- Supports the upper half of a robot's rear service panel, where a charging plug is pushed in and switches are pressed.
- Datum: top of a 3 mm steel bridge, at the panel's seat face; y rearward, z up.
- Panel: two M4 screws from behind at x ±18, z 37, seated at y 0. Its lower half seats on the bridge in the same plane. Nuts can't be held from inside.
- Bridge: M4 nuts at x ±49, y -29 and -17, screwed from above.
- Room: a circuit board ends at y -38; other nuts begin at x ±80.
- Load: 100 N push or pull at the upper screws.
- Indoors, with occasional mopping water.
- 3,000 a year.

The part links a level face to an upright one, so it is an angle: laser-cut from 3 mm mild steel, bent once, tumbled and zinc-plated.

The upright's rear face lies at y 0, in one plane with the panel's lower seat, so the panel isn't strained when it is screwed on. The upright is 52 mm wide and takes two press-in M4 nuts. A 100 N push at the screws bends it with 100 × 35.5 / (52 × 3² / 6) = 46 MPa, against a yield of 235, and moves it about 0.1 mm.

The base is wider, 114 mm, to reach the bridge's four nuts. It starts at y -36, 2 mm short of the circuit board. It steps in to the upright's width 4 mm before the bend begins, so the bend runs across one plain strip.

The model, in build123d:

```python
"""Panel stay, drawn in the robot's coordinates: the brief's datum lies at y 225, z 91."""

import math
from build123d import *

SIDES = (1, -1)  # right, left
CLEAR = {3: 3.4, 4: 4.5, 5: 5.5, 6: 6.6, 8: 9}  # ISO 273 clearance holes
CLINCH_HOLE = {3: 4.2, 4: 5.4, 5: 6.4, 6: 8.7}


def both_sides(points):
    """Points of the right side, and their mirror images on the left."""
    return [(s * p[0], *p[1:]) for s in SIDES for p in points]


BASE_HALF_L = 260
DECK_Z = 200
CASTER_H = 88
BRIDGE_T = 3
BRIDGE_LEG_Y = 223.5
BRIDGE_EDGE_Y = 216
BRIDGE_TOP = CASTER_H + BRIDGE_T
LIDAR_SCREWS = both_sides([(49, -196), (49, -208)])
PANEL_SCREWS, STAY_SCREWS = [(s * 18, z) for z in (62, 128) for s in SIDES], [(x, -y) for x, y in LIDAR_SCREWS]
Y = Vector(0, 1, 0)
Z = Vector(0, 0, 1)
CUT, BOTH = Mode.SUBTRACT, Mode.INTERSECT


def tan(degrees):
    return math.tan(math.radians(degrees))


def at_x(x):
    """Sketch plane for (y, z)."""
    return Plane.YZ.offset(x)


def symmetric(half):
    """The corners of an outline, from those of its right half."""
    return [*half, *[(-p[0], *p[1:]) for p in reversed(half)]]


def inset(corners, by, closed=True):
    """The corners (u, v, radius) of an outline, moved to the left of its run."""
    points, moved = [Vector(*c[:2]) for c in corners], []
    for k, (p, c) in enumerate(zip(points, corners)):
        a, b = (p - points[k - 1]).normalized(), (points[(k + 1) % len(points)] - p).normalized()
        if not closed:
            a, b = b if k == 0 else a, a if k == len(points) - 1 else b
        q = p + Z.cross(a + b) * (by / (1 + a.dot(b)))
        r = max(c[2] - by * math.copysign(1, a.cross(b).Z), 0.3) if len(c) > 2 and c[2] else 0
        moved.append((q.X, q.Y, r))
    return moved


def outline(corners, plane=Plane.XY, closed=True):
    """Lines and arcs through corners (u, v) or (u, v, radius)."""
    points, turns = [plane.from_local_coords((c[0], c[1], 0)) for c in corners], []
    for k, (p, c) in enumerate(zip(points, corners)):
        if len(c) < 3 or not c[2]:
            turns.append([p])
            continue
        a, b = (points[k - 1] - p).normalized(), (points[(k + 1) % len(points)] - p).normalized()
        half = math.acos(a.dot(b)) / 2
        reach = c[2] / math.tan(half)
        turns.append([p + a * reach, p + (a + b).normalized() * (c[2] / math.sin(half) - c[2]), p + b * reach])
    edges = []
    for turn, following in zip(turns, turns[1:] + turns[:closed]):
        edges += [Edge.make_three_point_arc(*turn)] if len(turn) == 3 else []
        edges.append(Edge.make_line(turn[-1], following[0]))
    return Wire(edges)


def profile(corners, plane=Plane.XY):
    return Face(outline(corners, plane))


def peg(point, way, d, length, degrees=0):
    """A round boss or hole from a point, narrowing by its draft."""
    plane = Plane(origin=point, z_dir=way)
    return Solid.make_cone(d / 2, d / 2 - length * tan(degrees), length, plane) if degrees else Solid.make_cylinder(d / 2, length, plane)


def folded(path, t):
    """The section of a bent sheet from the corners of its middle plane; the inside radius is t."""
    middle = [(*p, 1.5 * t if 0 < k < len(path) - 1 else 0) for k, p in enumerate(path)]
    return inset(middle, -t / 2, closed=False) + inset(middle, t / 2, closed=False)[::-1]


def pierce(points, d, z=0, reach=10):
    """Upright holes through the sheet that lies at height z."""
    add([peg((x, y, z - reach), Z, d, 2 * reach) for x, y in points], mode=CUT)


def stay_path():
    z = BRIDGE_TOP + BRIDGE_T / 2
    return [(STAY_SCREWS[0][1] - 7, z), (BRIDGE_LEG_Y, z), (BRIDGE_LEG_Y, PANEL_SCREWS[2][1] + 8)]


wide, narrow = STAY_SCREWS[0][0] + 8, PANEL_SCREWS[2][0] + 8
plan = symmetric([(wide, 0), (wide, BRIDGE_EDGE_Y - 1, 3), (narrow, BRIDGE_EDGE_Y - 1, 2), (narrow, BASE_HALF_L)])
with BuildPart() as stay:
    extrude(profile(folded(stay_path(), BRIDGE_T), at_x(0)), amount=wide, both=True)
    extrude(profile(plan), amount=DECK_Z, mode=BOTH)
    pierce(STAY_SCREWS, CLEAR[4], BRIDGE_TOP)
    add([peg((x, BRIDGE_LEG_Y - 5, z), Y, CLINCH_HOLE[4], 10) for x, z in PANEL_SCREWS[2:]], mode=CUT)

result = stay.part
```
